- Joins a drone's satellite receiver to the top of its mast. 200 a year.
- Datum: the receiver's underside, which is flat over a 46 mm circle round the mast's axis. The receiver weighs 46 g and has no screw holes.
- The mast is a 4 mm carbon rod, square to that face. It ends 1 mm below the datum and has no thread or hole.
- The receiver's cable comes back to the mast and is tied to it about 48 mm below the datum; leave the rod bare there.
- Worst load is a 3 g landing, about 1.4 N in any direction.
- Used outdoors in dry weather.

The load is tiny and neither neighbour has a hole for a screw, so the receiver is taped on and the rod is bonded in. The tape wants area and the rod wants length.

A 22 mm flange, 1.5 mm thick, gives the tape about 370 mm² and stays well inside the receiver's flat. Below it a 7 mm stem brings the whole head to 10 mm, so the rod is held over 9 mm. The bore is 4.1 mm, which leaves 0.05 mm all round for epoxy. It goes right through, so trapped air and surplus resin can escape past the rod's end.

Everything is round about one axis, so it is turned from aluminium bar, with flange face and bore true to each other. A 0.5 mm radius joins stem and flange, and the stem's lower edge has a small chamfer.

The model, in build123d:

```python
"""Mast head. The origin is on the mast's axis at the stem's lower end; the receiver's underside is at z = HEAD_H."""

from math import radians, tan
from build123d import *

Z = Vector(0, 0, 1)
MAST_D = 4
HEAD_H = 10


def outline(points):
    """A face through (u, v) corners; a third number rounds that corner."""
    corners, ends = [Vector(p[:2]) for p in points], []
    with BuildSketch() as sketch:
        with BuildLine():
            for k, (corner, point) in enumerate(zip(corners, points)):
                back, on = (corners[k - 1] - corner).normalized(), (corners[(k + 1) % len(corners)] - corner).normalized()
                cut = point[2] / tan(radians(back.get_angle(on)) / 2) if len(point) > 2 else 0
                ends.append((corner + back * cut, corner + on * cut))
                if cut:
                    TangentArc(*ends[-1], tangent=-back)
            for (_, start), (end, _) in zip(ends, ends[1:] + ends[:1]):
                Line(start, end)
        make_face()
    return sketch.sketch


def rod(at, along, d, length, mode=Mode.ADD):
    with Locations(Plane(at, z_dir=along)):
        Cylinder(d / 2, length, align=(Align.CENTER, Align.CENTER, Align.MIN), mode=mode)


def hole(at, along, d, depth):
    rod(at, along, d, depth, Mode.SUBTRACT)


def spun(profile, mode=Mode.ADD):
    """Revolves (radius, z) corners about z."""
    revolve(Plane.XZ * outline(profile), Axis.Z, mode=mode)


with BuildPart() as head:
    spun([(0, 0), (3.2, 0), (3.5, 0.3), (3.5, HEAD_H - 1.5, 0.5), (11, HEAD_H - 1.5), (11, HEAD_H), (0, HEAD_H)])
    hole((0, 0, 0), Z, MAST_D + 0.1, HEAD_H)

result = head.part
```
